A toilet frame stands on four telescopic legs that lean 14° from vertical, each sliding in a post with a 22.8 mm bore, a 22.3 mm bush at its mouth and a 6 mm cross-pin 40 mm above the mouth. Taking the sole of the rubber foot as datum, the leg's end rests 9.5 mm up in a stock ferrule for 22 mm tube, and at the lowest setting the pin is 121 mm up. The handles must rise from there by at least 150 mm, in vertical steps under 30 mm. A foot takes up to 550 N upward and may slide on a wet floor; the post is straight for 429 mm above its mouth, of which a guide on the leg's upper end uses 12 mm. The yearly need is 80,000.

The ferrule and bush both call for 22 mm tube. I take 6061-T6 aluminium with a 1.5 mm wall, anodised, since a thin hard finish survives sliding and adds only 0.03 mm.

Eight 6.5 mm holes at 25 mm pitch, the first 111.5 mm from the foot end, give 175 mm of travel. At 14° that is 170 mm of height in steps of 24.3 mm.

The length is 350 mm. At the top hole 103 mm stays in the post; at the lowest, tube and guide reach 290.5 mm up, well inside the 429 mm available.

The worst section is a hole just below the post's mouth at full extension. With the foot free to slide, 550 × sin 14° = 133 N acts 246 mm away. Over the 277 mm³ left at the hole that is 118 MPa, plus 7 MPa of direct load, about half the yield. Holes are drilled before anodising, so their edges are protected too.

The part in CadQuery (millimetres):

```python
"""Leg: z runs up the tube from its foot end, which rests 9.5 mm above the sole."""

import cadquery as cq

INNER_D = 22
INNER_WALL = 1.5
HOLE_D, PITCH = 6.5, 25  # pin holes, with room for the coat, and their step along the tube
LOWEST_HOLE = 121  # above the sole
LEG_LENGTH, LEG_HOLES = 350, 8
SOLE_T = 8
WASHER_T = 1.5
LEG_END = SOLE_T + WASHER_T
LEG_HOLES_AT = [LOWEST_HOLE - LEG_END + k * PITCH for k in range(LEG_HOLES)]
d = INNER_D
wall = INNER_WALL
start = 0
end = LEG_LENGTH
holes = LEG_HOLES_AT

pin_holes = (
    cq.Workplane("XZ")
    .pushPoints([(0, z) for z in holes])
    .circle(HOLE_D / 2)
    .extrude(d, both=True)
)

tube = (
    cq.Workplane("XY")
    .workplane(offset=start)
    .circle(d / 2)
    .circle(d / 2 - wall)
    .extrude(end - start)
    .cut(pin_holes)
)

result = tube
```
